A guard post stands on an aluminium deck, held by one M8 screw up through its core. Nothing but friction keeps it from turning. Please design the piece that does.

The post's flat face is 40 mm wide, with an upright slot in the middle: 8.2 mm wide between lips 4.5 mm deep. The face lies 22 mm from the M8 screw's axis. A push of 150 N on the post's edge, up to 35 mm off that axis, tries to turn it. The deck has an M5 thread on the slot's centre line, 9 mm out from the face. On one side a tray begins 18 mm from that line; on the other the deck ends at 20 mm. A cover strip fills the slot from 20 mm above the deck. The operator's hands pass here. Two a year.

The turning moment is 150 N x 0.035 m = 5.25 N m. A tongue in the slot takes that: 8.0 mm wide, 4.5 mm long and 10 mm high. Its middle lies 2 mm inside the face, so 20 mm from the M8 screw's axis, and there the slot pushes sideways with about 260 N. The pressure on its side is 260 / 45 = 5.8 MPa, so aluminium is ample.

One M5 screw alone would let the key swivel. I make the body 24 mm wide, so that its shoulders lie flat on the post's face on both sides of the slot. That still leaves room to the tray and the deck's edge.

The screw head sinks 5.5 mm into the 10 mm height, with 4.5 mm of metal under it. The body reaches 18 mm out, and its two outer corners are rounded to 10 mm because hands pass. It is milled from bar. Plain milling would leave its upper edges sharp, and the same hands meet them, so a 0.3 mm chamfer runs round the body's top and the screw's counterbore. The edges against the post and on the tongue stay square: no hand reaches them, and the tongue keeps its full height in the slot.

The part in FreeCAD (millimetres):

```python
"""Post key."""

import FreeCAD as App
import Part
from FreeCAD import Vector

SLOT_W = 8.2
SLOT_LIP = 4.5
POST_KEY_L, POST_KEY_W, POST_KEY_H, POST_KEY_SCREW, POST_KEY_ROUND = 18, 24, 10, 9, 10  # at the front post's foot; its tongue stands in the slot
CLEARANCE = {3: 3.4, 4: 4.5, 5: 5.5, 6: 6.6, 8: 9}
COUNTERBORE, SINK = {3: 6, 4: 7.5, 5: 9.5, 6: 11}, {3: 3.5, 4: 4.5, 5: 5.5, 6: 6.5}
EDGE_BREAK = 0.3  # on the upper edges that a hand meets


def brick(x0, x1, y0, y1, z0, z1):
    return Part.makeBox(x1 - x0, y1 - y0, z1 - z0, Vector(x0, y0, z0))


def drill(shape, places, d, depth):
    for place in places:
        shape = shape.cut(Part.makeCylinder(d / 2, depth, place - Vector(0, 0, depth)))
    return shape


def counterbore(shape, places, d, through, sink):
    shape = drill(shape, places, CLEARANCE[d], through)
    return drill(shape, places, COUNTERBORE[d], sink)


key = brick(0, POST_KEY_L, -POST_KEY_W / 2, POST_KEY_W / 2, 0, POST_KEY_H)
corners = [
    e for e in key.Edges
    if abs(e.CenterOfMass.x - POST_KEY_L) < 1e-5 and abs(e.CenterOfMass.z - POST_KEY_H / 2) < 1e-5
    and abs(abs(e.CenterOfMass.y) - POST_KEY_W / 2) < 1e-5
]
key = key.makeFillet(POST_KEY_ROUND, corners)
key = key.fuse(brick(-SLOT_LIP, 0, 0.1 - SLOT_W / 2, SLOT_W / 2 - 0.1, 0, POST_KEY_H)).removeSplitter()
key = counterbore(key, [Vector(POST_KEY_SCREW, 0, POST_KEY_H)], 5, POST_KEY_H, SINK[5])
upper = [e for e in key.Edges if abs(e.CenterOfMass.z - POST_KEY_H) < 1e-5 and e.CenterOfMass.x > 1]
key = key.makeChamfer(EDGE_BREAK, upper)  # not at the post, nor on the tongue

result = key
Part.show(result)
```
